Behind the window of a bench meter sits a colour display, and dust must not creep in between the two. The part closes the gap round the display's edge. Sizes are measured from the centre of the display's face.
- The face is 105.5 x 67 mm. It lies parallel to the housing's inner wall, 1 mm away.
- The wall's opening there is 98 x 57 mm, centred 3.1 mm toward the front.
- The user sees an area of 97 x 56 mm, centred 2.5 mm toward the front. Nothing may stand in it.
- Pegs round the display leave 0.15 mm at its edges. They hang plumb from the sloping wall, so within 1.5 mm of the wall the rear ones leave 0.5 to 0.9 mm.
- Moulding tolerances change the gap, and the display's glass must not be pressed on hard points.
- The display has to stay in place while the frame behind it is fitted.
- 3,000 pieces a year; the inside of the housing is dry.

A gap of 1 mm that varies with the mouldings needs something soft. I use foam 1.5 mm thick, so it is squeezed by a third and still touches if the gap grows by a few tenths. It also spreads the pressure over the display's edge. A steel-rule die cuts it from sheet, which suits a flat ring at 3,000 a year.

The outline is that of the display, 105.5 x 67 mm, so the same pegs place both. The opening is 98 x 58 mm and lies 2.5 mm toward the front, like the visible area. It stands back 0.5 mm at each side and 1 mm at front and rear.

This leaves borders of 3.75 mm at the sides, 7 mm at the rear and 2 mm at the front. The front one is the narrowest seal, and 1.9 mm of it bears on the wall when the gasket is centred. Both faces are adhesive, which holds the display until its frame is screwed on.

The rear pegs set the opening's height. They let the foam lie 0.5 mm too far back, and the front edge of an opening level with the view would then stand 0.5 mm in it. This one stays 0.5 mm clear, and 1.4 mm of the front border still bears on the wall.

The part in build123d (millimetres):

```python
"""Display gasket."""

from build123d import *

FOIL_R = 1.5
VIEW, VIEW_Y = (97, 56), 116.5
DISPLAY = (105.5, 67)
DISPLAY_Y = VIEW_Y + 2.5  # its driver's ledge lies at the rear
GASKET_T = 1.5


def plus(*points):
    return tuple(map(sum, zip(*points)))


def flat(size, thickness, radius, holes=(), middle=(0, 0)):
    """A plate with round holes (x, y, d)."""
    with BuildPart() as plate:
        with BuildSketch():
            with Locations(middle):
                RectangleRounded(*size, radius)
            for x, y, d in holes:
                with Locations((x, y)):
                    Circle(d / 2, mode=Mode.SUBTRACT)
        extrude(amount=thickness)
    return plate.part


GASKET_OPENING = plus(VIEW, (1, 2))  # clears the view even when the foam lies back against the rear pegs

with BuildPart() as gasket:
    add(flat(DISPLAY, GASKET_T, FOIL_R))
    add(flat(GASKET_OPENING, GASKET_T, FOIL_R, middle=(0, VIEW_Y - DISPLAY_Y)), mode=Mode.SUBTRACT)

result = gasket.part
```
